Inside a closed brush arm, this wheel takes the drive from a gearmotor's 14 mm shaft with a 5 mm key to an 05B roller chain (8 mm pitch, 5 mm rollers, 3 mm between the inner plates), at 200 rpm and up to 15 Nm. With the chain's middle plane as datum, the motor's shaft comes in from the positive side, where the cover's inner face is at 5 mm; on the other side a 33 mm hole leads to a 25 × 37 × 7 mm bearing lying from -9 to -16 mm. The wheel must stay in place when the motor is taken off, and its teeth should find the chain by themselves when that is laid on. The yearly number is 300.

Because the motor must come off without the chain dropping, the sprocket has a bearing of its own; at work the motor's shaft keeps it from tilting. One end is a 25.01 mm journal, 7 mm long, pressed into the inner ring. The 28 mm hub behind it seats on that ring and passes the 33 mm hole with 2.5 mm to spare.

It has 21 teeth, a pitch radius of 26.8 mm, so 15 Nm pulls 560 N in the chain. The rim is 2.8 mm thick for the chain's 3 mm, and both sides taper by 0.8 mm toward the tips to lead the chain on.

The keyway runs the full 20.5 mm. At 15 Nm the key pushes with 15 / 0.007 = 2.1 kN on about 41 mm², or 52 MPa, and 3.2 mm of metal remains over it in the journal. The other end stops 0.5 mm short of the cover.

It is turned from 303 stainless; then the teeth are milled and the keyway broached.

The part in CadQuery (millimetres):

```python
"""Root sprocket."""

import math
import cadquery as cq


def polar(radius, angle, start=(0, 0)):
    return (start[0] + radius * math.cos(math.radians(angle)), start[1] + radius * math.sin(math.radians(angle)))


SEAT = 0.01
OUTPUT_D = 14
OUTPUT_KEY = 5
OUTPUT_KEYWAY = 9.3
CHAIN_PITCH = 8
CHAIN_ROLLER = 5
SPROCKET_TEETH = 21
SPROCKET_D = 57
SPROCKET_T = 2.8
TOOTH_RELIEF, TOOTH_RELIEF_D = 0.8, 50  # ISO 606 side relief: both sides of a tooth taper from this diameter to its tip
SPROCKET_R = CHAIN_PITCH / 2 / math.sin(math.pi / SPROCKET_TEETH)
SPROCKET_RIM = [((TOOTH_RELIEF_D, SPROCKET_D), TOOTH_RELIEF), (SPROCKET_D, SPROCKET_T - 2 * TOOTH_RELIEF), ((SPROCKET_D, TOOTH_RELIEF_D), TOOTH_RELIEF)]
ROOT_SPROCKET = [(25 + SEAT, 7), (28, 7.6), *SPROCKET_RIM, (28, 3.1)]
START, LENGTH, EDGE = -16, 20.5, 0.3


def contour(steps, start):
    """The (radius, z) points along turned steps."""
    points, z = [], start
    for d, length in steps:
        first, last = d if isinstance(d, tuple) else (d, d)
        points += [p for p in ((first / 2, z), (last / 2, z + length)) if p not in points[-1:]]
        z += length
    return points


ROLLER_SEAT = CHAIN_ROLLER / 2 + 0.1
FLANK_ANGLE = 28


def tooth_gap():
    """The gap of a sprocket that lies on +y."""
    foot = polar(ROLLER_SEAT, -FLANK_ANGLE, (0, SPROCKET_R))
    top = polar(6, 90 - FLANK_ANGLE, foot)
    return (
        cq.Workplane("XY")
        .moveTo(*foot)
        .threePointArc((0, SPROCKET_R - ROLLER_SEAT), (-foot[0], foot[1]))
        .lineTo(-top[0], top[1])
        .lineTo(*top)
        .close()
        .extrude(SPROCKET_T, both=True)
    )


sprocket = (
    cq.Workplane("XZ")
    .polyline([(OUTPUT_D / 2, START), *contour(ROOT_SPROCKET, START), (OUTPUT_D / 2, START + LENGTH)])
    .close()
    .revolve(360, (0, 0), (0, 1))
    .faces("<Z or >Z")
    .edges()
    .chamfer(EDGE)
)

gap = tooth_gap()
for i in range(SPROCKET_TEETH):
    sprocket = sprocket.cut(gap.rotate((0, 0, 0), (0, 0, 1), i * 360 / SPROCKET_TEETH))

keyway = cq.Workplane("XY", origin=(0, 0, START)).box(OUTPUT_KEYWAY, OUTPUT_KEY, LENGTH, centered=(False, True, False))

result = sprocket.cut(keyway)
```
